This is the power button on top of a small toy car: a child presses it through a round 7.8 mm opening in the car's skin, and it works a switch on the circuit board far below. Measured from the skin at the opening's centre, the switch's top lies 15.3 mm down and 1 mm toward the nose, and needs 0.15 mm of travel; a vertical 1.4 mm screw, which already holds the canopy, passes 13 mm toward the tail under a flat boss face 3 mm down, and two guide ribs 2.8 mm apart stand between, 4.4 to 5.7 mm behind the centre. It must return by itself, rattle-free, and carry a power symbol; we need 200,000 a year.

The switch is deep and the opening small, so cap, plunger and return spring become one ABS moulding. A cap of 6.8 mm leaves a 0.5 mm slot round it, narrowed to 0.2 mm at a short neck toward the tail. A tongue that short could not bend far enough within the opening, so a riser drops from the neck to a hidden arm, which runs back between the guides to an eye that the screw's head presses against the boss.

The arm is 2.4 mm wide and 1.2 mm thick, with about 7.4 mm free. The stem, 1.6 mm at its tip, ends 0.3 mm above the switch so that tolerances can't hold it on. Full travel is then 0.45 mm at the stem. With a modulus of 2,200 MPa that takes about 0.55 N and stresses the arm's root to 0.55 x 12.6 / 0.576 = 12 MPa, low enough for ABS to keep springing back. The symbol is sunk 0.25 mm into the cap, so it can't rub off.

CAD program (CadQuery, mm):

```python
"""Button, drawn in its place in the car: z points up from the floor, the nose toward -y, and the skin at the opening's centre lies at (0, -65.6, 41.6)."""

import math
import cadquery as cq

TILT_Z = 30
ABS_WALL = 0.9
DRAFT = math.tan(math.radians(0.7))
CLEAR = 1.6
SEAM = (  # y, z of the seam between shell and chassis
    (-140, 11.7), (-134, 13.7), (-128, 16), (-119, 19.2), (-104, 23.1), (-95, 25.1), (-86, 26.2), (-68, 24), (-48, 21), (-32, 21.1),
    (-22, 22.3), (-12, 28.4), (-6.5, TILT_Z))
FUSELAGE = (  # y, half width at the seam; x, z of the deck's edge, of the flank's foot and of the crest's edge; z of the crown
    (-135.6, 0.8, 0.6, 14.2, 0.5, 14.5, 0.3, 14.6, 14.65),
    (-134.4, 2.3, 1.9, 14.8, 1.5, 15.5, 0.8, 15.8, 15.9),
    (-131, 3.7, 3.1, 16.6, 2.5, 17.5, 1.4, 17.9, 18.1),
    (-126, 4.8, 4.1, 19, 3.3, 20, 1.9, 20.45, 20.7),
    (-118, 6, 5.2, 22.6, 4.1, 23.6, 2.4, 24.05, 24.3),
    (-110, 6.9, 6.1, 25.6, 4.8, 26.6, 2.8, 27.1, 27.4),
    (-100, 7.8, 7.1, 28.3, 5.3, 29.7, 3.3, 30.4, 30.7),
    (-91, 9.0, 8.5, 29.9, 6.2, 31.0, 4.1, 33.1, 33.6),
    (-84, 12.1, 11.8, 30.5, 7.4, 31.7, 4.4, 35.2, 35.8),
    (-74, 14.7, 14.4, 30.7, 9.2, 32.3, 4.7, 38.1, 38.7),
    (-65, 17.1, 16.8, 30.7, 10.3, 32.6, 5.1, 41.2, 41.7),
    (-59, 18.6, 18.3, 30.8, 10.7, 32.7, 5.7, 42.5, 42.6),
    (-50, 20.0, 19.7, 30.8, 11, 32.8, 8.2, 39.5, 39.5),
    (-41, 20.0, 19.7, 30.8, 11, 32.9, 9, 38.2, 38.2),
    (-35, 19.2, 18.9, 30.8, 10.6, 33, 8.6, 38.3, 38.3),
    (-27, 17.4, 17.1, 30.8, 9.6, 33.1, 6.6, 36.6, 36.7),
    (-18, 13.9, 13.6, 30.9, 8.2, 33.3, 5, 35.2, 35.4),
    (-12, 9.2, 9.0, 31.9, 6.9, 33.6, 4.2, 34.8, 35),
    (-7, 8.0, 7.8, 33.2, 6.4, 34.2, 4, 34.8, 35),
    (-2, 7.9, 7.7, 33.4, 6.4, 34.2, 4, 34.8, 35))
LINE_W, LINE_DEPTH = 0.4, 0.25
BUTTON_Y, BUTTON_R, BUTTON_SLOT, BUTTON_NECK = -65.6, 3.4, 0.5, 4.2
HAIRLINE = 0.2  # parts the button's neck from the shell, since so short a tab can't spring far enough
SPRING_W = 2.4
SPRING_T = 1.2
SPRING_TOP = 38.6
CANOPY_SCREW_Y = -52.6
BOARD_T = 0.8
BOARD_Z = 23
BOARD_TOP = BOARD_Z + BOARD_T
STEM_Y, STEM_D, STEM_GAP = BUTTON_Y - 1.4, 1.6, 0.3
SWITCH_H = 2.5


def row_at(rows, s):
    """The row at s, on curves through all rows that never overshoot them."""
    k = max([0] + [i for i in range(len(rows) - 1) if rows[i][0] <= s])
    rate = lambda i, c: (rows[i + 1][c] - rows[i][c]) / (rows[i + 1][0] - rows[i][0])

    def slope(i, c):
        p, q = rate(max(i - 1, 0), c), rate(min(i, len(rows) - 2), c)
        return 2 * p * q / (p + q) if p * q > 0 else 0

    h = rows[k + 1][0] - rows[k][0]
    t = (s - rows[k][0]) / h
    return [(1 + 2 * t) * (1 - t) ** 2 * rows[k][c] + t * (1 - t) ** 2 * h * slope(k, c) + t * t * (3 - 2 * t) * rows[k + 1][c]
            + t * t * (t - 1) * h * slope(k + 1, c) for c in range(1, len(rows[0]))]


def steps(a, b, n):
    return [a + (b - a) * k / n for k in range(n + 1)]


def seam_z(y):
    return row_at(SEAM, y)[0] if y < SEAM[-1][0] else TILT_Z


def section(y, *curves):
    """A closed section across the car: Bezier curves through (x, z) control points on the left, mirrored, and joined by straight lines."""
    chain = [[(x, y, z) for x, z in c] for c in curves]
    chain += [[(-x, y, z) for x, _, z in c[::-1]] for c in chain[::-1]]
    edges = []
    for c, following in zip(chain, chain[1:] + chain[:1]):
        edges.append(cq.Edge.makeBezier([cq.Vector(*p) for p in c]))
        if math.dist(c[-1], following[0]) > 1e-6:
            edges.append(cq.Edge.makeBezier([cq.Vector(*c[-1]), cq.Vector(*following[0])]))
    return cq.Wire.assembleEdges(edges)


def upper_outline(y):
    w, x3, z3, x2, z2, x1, z1, top = row_at(FUSELAGE, y)
    past = 1 + 1.5 / (z3 - seam_z(y))
    return [(0, top), (x1, z1), (x2, z2), (x3, z3), (x3 + (w - x3) * past, seam_z(y) - 1.5)]


def fuselage():
    """Nose, deck and cockpit sides."""
    nose = [FUSELAGE[0][0] + d for d in (0, 0.3, 0.9, 2, 3.7, 6)]
    wires = []
    for y in nose + steps(-127, FUSELAGE[-1][0], 46):
        crown, crest, foot, edge, hem = upper_outline(y)
        wires.append(section(y, (crown, (crest[0] / 2, crown[1]), crest), (crest, foot, foot, edge), (edge, hem)))
    return cq.Solid.makeLoft(wires)


def crown_z(y):
    return row_at(FUSELAGE, y)[-1]


def lowered(solid, by):
    return solid.moved(cq.Location((0, 0, -by)))


def button_plan():
    """The round cap, and the neck that runs out toward the canopy."""
    base = cq.Workplane("XY", origin=(0, BUTTON_Y, 30))
    tab = base.moveTo(0, BUTTON_R).rect(BUTTON_NECK, 2 * BUTTON_R).extrude(15)
    return (
        cq.Workplane("XY", origin=(0, BUTTON_Y, 30))
        .circle(BUTTON_R + BUTTON_SLOT - HAIRLINE)
        .extrude(15)
        .intersect(tab)
        .union(cq.Workplane("XY", origin=(0, BUTTON_Y, 30)).circle(BUTTON_R).extrude(15))
    )


neck = BUTTON_Y + BUTTON_R
body = fuselage()
symbol = (
    cq.Workplane("XY", origin=(0, BUTTON_Y, 39))
    .circle(2.2)
    .circle(2.2 - LINE_W)
    .extrude(6)
    .moveTo(0, -1.5)
    .rect(1.8, 3)
    .cutBlind(6)
    .moveTo(0, -1.2)
    .rect(LINE_W, 2.4)
    .extrude(6)
    .cut(lowered(body, LINE_DEPTH))
)
button = button_plan().intersect(body).cut(lowered(body, ABS_WALL + LINE_DEPTH)).cut(symbol)

# the stem that presses the switch, and the riser and spring arm that the canopy's screw holds
stem_tip = BOARD_TOP + SWITCH_H + STEM_GAP
stem_h = crown_z(STEM_Y) - 0.65 - stem_tip
stem = cq.Solid.makeCone(STEM_D / 2, STEM_D / 2 + stem_h * DRAFT, stem_h, cq.Vector(0, STEM_Y, stem_tip), cq.Vector(0, 0, 1))

riser_z = SPRING_TOP - SPRING_T
riser = (
    cq.Workplane("XY", origin=(0, neck - 1.1, riser_z))
    .box(BUTTON_NECK, 2.1, crown_z(neck) - 0.8 - riser_z, centered=(True, False, False))
    .intersect(button_plan())
)

arm_length = CANOPY_SCREW_Y - neck + 0.6
arm = (
    cq.Workplane("XY", origin=(0, CANOPY_SCREW_Y, SPRING_TOP))
    .circle(CLEAR / 2 + SPRING_T)
    .extrude(-SPRING_T)
    .moveTo(0, -arm_length / 2)
    .rect(SPRING_W, arm_length)
    .extrude(-SPRING_T)
    .moveTo(0, 0)
    .circle(CLEAR / 2)
    .cutBlind(-SPRING_T)
)

result = button.union(stem).union(riser).union(arm)
```
